Now and then a needle that stayed on a drum is wiped off at the hopper's edge, and it must not land in the mould below. This part catches it and is pulled off by hand to be emptied.

From the axis of the 100 mm drum, that edge lies 47 mm out. The part hangs from the lower edge of a 12 mm thick steel plate, 35 mm below the axis and reaching 138 mm out; 4.3 mm holes, 6 mm deep, are drilled in that edge 84 and 112 mm out. Hopper and magazine extend 187 mm out and lie within 56 mm of the plate's outer face. Seen on that face, they are to the right of the axis. The mould passes 53 mm below the axis, so the part must end above 50 mm. It rides on a carriage that accelerates at 3 m/s². Build 20 a year.

Only 15 mm of height may be used below the plate, so the tray is a shallow pan, 12 mm high with a 2 mm floor. It covers 158 x 56 mm, the whole area under hopper and magazine.

To catch what falls at the drum it has to reach under the rim. Its end is cut down by 6.5 mm over the last 9 mm and passes the drum by 0.6 mm.

For emptying without tools it hangs on three 8 mm magnets under the steel plate's edge, and two 4 mm pins in the drilled holes take the sideways push. That push is small: milled from aluminium, the tray weighs about 0.12 kg, so 3 m/s² makes 0.4 N. The wall under the plate is 12 mm wide to hold magnets and pins. The pocket's corners have 5.5 mm radii for the cutter, which also makes it easy to brush out. The needles are sharp, and some will cling to the wall beside the magnets: tip the tray out over a sharps box and brush out the rest, never with the fingers. Anodising protects it from scratches.

The part in build123d (millimetres):

```python
"""Rear catch tray."""

from build123d import *

Z = Vector(0, 0, 1)
FOOTED = (Align.CENTER, Align.CENTER, Align.MIN)


def grid(xs, ys, zs):
    """Every point that the given values of x, y and z make."""
    xs, ys, zs = (v if isinstance(v, (tuple, list)) else (v,) for v in (xs, ys, zs))
    return [(x, y, z) for x in xs for y in ys for z in zs]


LEAD_IN = 0.5
HEAD_Z = (-35, 137)
PLATE_T = 12
HEAD_GAP = 44
BACK_Y = PLATE_T + HEAD_GAP
MAGAZINE_X = -187
CATCH_X, CATCH_T, CATCH_FLOOR, CATCH_NOSE = -29, 12, 2, (9, 6.5)  # its nose is cut down, to reach under the drum
CATCH_PINS, CATCH_MAGNETS, CATCH_MAGNET = grid((-112, -84), PLATE_T / 2, HEAD_Z[0]), grid((-128, -98, -56), PLATE_T / 2, HEAD_Z[0]), (8, 3)


def facing(at, way, across=None):
    """A place at a point, with its z along way."""
    return Plane(origin=at, x_dir=across, z_dir=way).location


def block(x, y, z, mode=Mode.ADD):
    with Locations((min(x), min(y), min(z))):
        Box(*(max(v) - min(v) for v in (x, y, z)), align=Align.MIN, mode=mode)


def pegs(points, way, d, length, mode=Mode.ADD):
    with Locations(*[facing(p, way) for p in points]):
        Cylinder(d / 2, length, align=FOOTED, mode=mode)


def bores(points, way, d, depth):
    pegs(points, way, d, depth, Mode.SUBTRACT)


def cones(points, way, d0, d1, depth):
    with Locations(*[facing(p, way) for p in points]):
        Cone(d0 / 2, d1 / 2, depth, align=FOOTED, mode=Mode.SUBTRACT)


def seats(points, way, d, depth):
    """Reamed or bored holes with a lead-in."""
    bores(points, way, d, depth)
    cones(points, way, d + 2 * LEAD_IN, d, LEAD_IN)


def rounded(width, height, radius, plane):
    with BuildSketch() as sketch:
        RectangleRounded(width, height, radius)
    return plane * sketch.sketch


def make_catch_tray():
    """Takes what falls from the hopper's lip. It hangs on two pins and three magnets, and is pulled down by hand to be emptied."""
    top, low, (nose, cut) = HEAD_Z[0], HEAD_Z[0] - CATCH_T, CATCH_NOSE
    left, right = MAGAZINE_X + 4, CATCH_X - 2
    with BuildPart() as part:
        block((MAGAZINE_X, CATCH_X), (0, BACK_Y), (low, top))
        room = rounded(right - left, HEAD_GAP - 4, 5.5, Plane(((left + right) / 2, PLATE_T + HEAD_GAP / 2 - 2, top)))
        extrude(room, CATCH_FLOOR - CATCH_T, mode=Mode.SUBTRACT)
        block((CATCH_X - nose, CATCH_X), (0, BACK_Y), (top - cut, top), Mode.SUBTRACT)
        seats(CATCH_PINS, -Z, 4, CATCH_T)
        bores(CATCH_MAGNETS, -Z, CATCH_MAGNET[0] + 0.1, CATCH_MAGNET[1])
    return part.part


piece = make_catch_tray()

with BuildPart() as part:
    add(piece)
    mirror(about=Plane.XZ, mode=Mode.REPLACE)

result = part.part
```
